This lever keeps a palletizing robot's wrist level. It turns on the elbow axis and joins two rods. Datum: elbow axis and the arm's middle plane; x right, y forward, z up, in mm.

- Shaft: two 30211 taper bearings (55 x 100 x 22.75), cone backs at x −202 and −274; a 70 x 100 x 10 seal at the inner end, a cover with four M6 on a 126 circle at the outer. Arm hardware, screw heads included, ends at x −185.
- Rear rod: pin at y −335, z 190; eye from x −342 to −412. The pin enters from the right and grips 140.
- Front rod: pin at y 330, z 230; eye from x −176 to −106. The pin enters from the left and grips 56.
- Both pins: 45 shank, six M8 on a 64 circle.

An emergency stop puts about 16.6 kN along the rear rod and 12.7 kN along the front one. Bearings are regreased. 300 a year.

Three bosses in different planes, shock loads and 300 a year point to a sand casting in ductile iron, with a cored hub.

The hub is 172 mm across and 100 mm long, from x −188 to −288, which leaves 3 mm to the arm's screw heads. Both cups seat in it against an 88 mm bore. A 34 mm plate at x −218 joins it to the two pin bosses, with a window where the plate does little.

The rear rod is the hard case: it pulls 159 mm outside the plate's middle, so 16.6 kN bends the plate with 2.6 kN m. An 88 mm wide plate alone would see 2.64 × 10⁶ / (88 × 34² / 6) = 156 MPa. So a rib stands up to 50 mm proud on the outer side, and forks from the long rear boss: one branch runs into the hub, the other along the top edge. Its roots are blended, as the stress gathers there.

A tapped hole under the hub takes a relief valve for old grease.

CAD program (CadQuery, mm):

```python
"""Elbow triangle."""

import math
import cadquery as cq

RIGHT, LEFT, AHEAD, UP, DOWN = (cq.Vector(*v) for v in ((1, 0, 0), (-1, 0, 0), (0, 1, 0), (0, 0, 1), (0, 0, -1)))
PITCH = {3: 0.5, 4: 0.7, 5: 0.8, 6: 1, 8: 1.25, 10: 1.5, 12: 1.75, 16: 2, 20: 2.5, 30: 2}
LEAD_IN = 0.6  # chamfer on bores, spigots and shaft ends
SNUG = 0.04  # comes off each bearing seat, N7 to P7
DRAFT = 2


def tap(spots, out, d, depth, drilled=0):
    """Tapped holes, drilled three pitches deeper, or on as a grease way; out points away from the metal."""
    r, end = (d - PITCH[d]) / 2, drilled or depth + 3 * PITCH[d]
    tip = end + r * math.tan(math.radians(90 - 140 / 2))
    return spots, out, [(0, 0), (d / 2, 0), (d / 2, -depth), (r, -depth), (r, -end), (0, -tip)]


def seat(spots, out, steps):
    """Stepped bores with a lead-in: (diameter, depth) from the face inward."""
    points, top = [(0, 0), (steps[0][0] / 2 + LEAD_IN, 0)], LEAD_IN
    for d, depth in steps:
        points, top = points + [(d / 2, -top), (d / 2, -depth)], depth
    return spots, out, points + [(0, -top)]


def facing(at, out, across=None):
    """The plane through at that looks along out."""
    return cq.Plane(at, across or (AHEAD if abs(out.x) > 0.9 else RIGHT), out)


def ring(at, out, circle, count, phase=0):
    """Spots evenly spaced on a bolt circle."""
    plane = facing(at, out)
    angles = [math.radians(phase + 360 * k / count) for k in range(count)]
    return [plane.toWorldCoords((circle / 2 * math.cos(a), circle / 2 * math.sin(a), 0)) for a in angles]


REAR_LINK, FRONT_LINK = cq.Vector(0, -335, 190), cq.Vector(0, 330, 230)  # short sides of the levelling parallelograms
CRANK_FACE = -222
CHEEK_OUT = 60
LARGE_TAPER_OD, LARGE_TAPER_WIDE = 100, 22.75  # ISO 355 30211
SMALL_SEAL_BORE = 45
LARGE_SEAL_OD = 100
GRIP, LONG_GRIP = 56, 140  # the link that holds the pin
PIN_CIRCLE = 64
EYE_GAP = 4
EYE_W = 70


def pin_seat(name, at, out, grip=GRIP):
    return {name: seat([at], out, [(SMALL_SEAL_BORE, grip + 1)]), name + " screws": tap(ring(at, out, PIN_CIRCLE, 6), out, 8, 20)}


CONE_IN = 14  # from a hub's face to the back of its cone
HUB_BORE = 88
TRIANGLE_IN, TRIANGLE_OUT, TRIANGLE_CIRCLE = -188, -288, 126


def hub_seat(at, out, half):
    return seat([at], out, [(LARGE_TAPER_OD - SNUG, CONE_IN + LARGE_TAPER_WIDE), (HUB_BORE, half + 1)])


def hub_reliefs(faces, vent, r):
    """faces: the middle of each sealed end of a hub, and the way it looks."""
    return tap([at - out * (CONE_IN + 0.4) + vent * r for at, out in faces], vent, 8, 10, r - LARGE_SEAL_OD / 2 + 2)


LEFT_CHEEK = CRANK_FACE - CHEEK_OUT
EYE_OFF = EYE_GAP + EYE_W / 2
REAR_ROD_X = LEFT_CHEEK - GRIP - EYE_OFF
FRONT_ROD_X = -141
TRIANGLE_PARTING, TRIANGLE_T, TRIANGLE_HUB_R, BOSS_R = -218, 34, 86, 52
TRIANGLE_REAR, TRIANGLE_FRONT = REAR_LINK + RIGHT * (REAR_ROD_X + EYE_OFF + LONG_GRIP), FRONT_LINK + RIGHT * (FRONT_ROD_X - EYE_OFF - GRIP)
TRIANGLE = [(0, 0, 78), (FRONT_LINK.y, FRONT_LINK.z, 44), (-40, 1090, -880), (REAR_LINK.y, REAR_LINK.z, 44)]
TRIANGLE_WINDOW = [(90, 128, 34), (185, 170, 14)]
TRIANGLE_RIB = [(REAR_LINK.y, REAR_LINK.z, 30), (0, 0, 14), (-215, 162, -14), (30, 183, 11), (-40, 1090, -897)]
TRIANGLE_RIB_X, TRIANGLE_RIB_SLOPE, TRIANGLE_BLEND = -290, 6, 6
TRIANGLE_CUTS = {"inner": hub_seat(RIGHT * TRIANGLE_IN, RIGHT, 50), "outer": hub_seat(RIGHT * TRIANGLE_OUT, LEFT, 50),
                 "cover screws": tap(ring(RIGHT * TRIANGLE_OUT, LEFT, TRIANGLE_CIRCLE, 4, 45), LEFT, 6, 15), "relief": hub_reliefs([(RIGHT * TRIANGLE_IN, RIGHT)], DOWN, TRIANGLE_HUB_R - 0.4),
                 **pin_seat("rear", TRIANGLE_REAR, RIGHT, LONG_GRIP), **pin_seat("front", TRIANGLE_FRONT, LEFT)}


def belt(circles, plane):
    """The smooth outline that runs anticlockwise round circles (u, v, radius); a negative radius is a hollow."""
    spans = []
    for (ua, va, ra), (ub, vb, rb) in zip(circles, [*circles[1:], circles[0]]):
        turn = math.atan2(vb - va, ub - ua) - math.acos((ra - rb) / math.hypot(ub - ua, vb - va))
        u, v = math.cos(turn), math.sin(turn)
        spans.append(((ua + u * ra, va + v * ra), (ub + u * rb, vb + v * rb)))
    outline = plane.moveTo(*spans[0][0])
    for (_, b), (c, _) in zip(spans, [*spans[1:], spans[0]]):
        outline = outline.lineTo(*b).tangentArcPoint(c, relative=False)
    return outline.close().val()


def drafted(circles, parting, ends, edge=0, draft=DRAFT):
    """A boss or web that narrows from the parting at x to each of its ends."""
    sections = []
    for x in sorted([parting, *ends]):
        plane = cq.Workplane("YZ", origin=(x, 0, 0))
        shrunk = [(y, z, r - abs(x - parting) * math.tan(math.radians(draft))) for y, z, r in circles]
        if len(shrunk) > 1:
            sections.append(belt(shrunk, plane))
        else:
            y, z, r = shrunk[0]
            sections.append(plane.moveTo(y, z).circle(r).val())
    boss = cq.Workplane(obj=cq.Solid.makeLoft(sections, True))
    return boss.faces("|X").edges().fillet(edge) if edge else boss


def blended(body, boss, radius):
    """Body and boss in one, with a fillet wherever their skins meet."""
    both = body.union(boss)
    old = cq.Compound.makeCompound(body.edges().vals() + boss.edges().vals())
    return both.edges().filter(lambda e: cq.Vertex.makeVertex(*e.positionAt(0.5).toTuple()).distance(old) > 1e-3).fillet(radius)


def holes(*cuts):
    """The metal that these features take away."""
    tools = []
    for spots, out, outline in cuts:
        hole = cq.Workplane("XZ").polyline(outline[::-1]).close().revolve(360, (0, 0, 0), (0, 1, 0)).val()
        tools += [hole.moved(cq.Location(facing(at, out))) for at in spots]
    return tools


def triangle_skin():
    x = TRIANGLE_PARTING
    slope = math.radians(TRIANGLE_RIB_SLOPE)
    rib_top = facing(cq.Vector(TRIANGLE_RIB_X, REAR_LINK.y, 0), cq.Vector(math.cos(slope), -math.sin(slope), 0), UP)
    rib = (
        drafted(TRIANGLE_RIB, x, [TRIANGLE_RIB_X - 10])
        .cut(cq.Workplane(rib_top).rect(2000, 2000).extrude(-100))
        .faces("<X").edges().fillet(4)
    )

    skin = drafted(TRIANGLE, x, [x - TRIANGLE_T / 2, x + TRIANGLE_T / 2], 6).union(rib)
    roots = [e for f in skin.faces("|X").vals() for root in f.innerWires() for e in root.Edges()]
    skin = skin.newObject(roots).fillet(TRIANGLE_BLEND)

    rear = drafted([(REAR_LINK.y, REAR_LINK.z, BOSS_R)], x, [TRIANGLE_REAR.x - LONG_GRIP, TRIANGLE_IN], 3)
    skin = blended(skin, rear, TRIANGLE_BLEND - 1)
    skin = skin.cut(cq.Workplane("YZ", origin=(TRIANGLE_REAR.x, 0, 0)).rect(2000, 2000).extrude(100))

    hub = drafted([(0, 0, TRIANGLE_HUB_R)], x, [TRIANGLE_OUT, TRIANGLE_IN], 5)
    skin = blended(skin, hub, TRIANGLE_BLEND - 1)

    return (
        skin
        .union(drafted([(FRONT_LINK.y, FRONT_LINK.z, BOSS_R)], x, [TRIANGLE_FRONT.x, TRIANGLE_FRONT.x + GRIP], 3))
        .cut(drafted(TRIANGLE_WINDOW, x, [x - TRIANGLE_T, x + TRIANGLE_T], draft=-4))
    )


triangle = triangle_skin().val().cut(*holes(*TRIANGLE_CUTS.values())).clean()

result = cq.Workplane(obj=triangle)
```
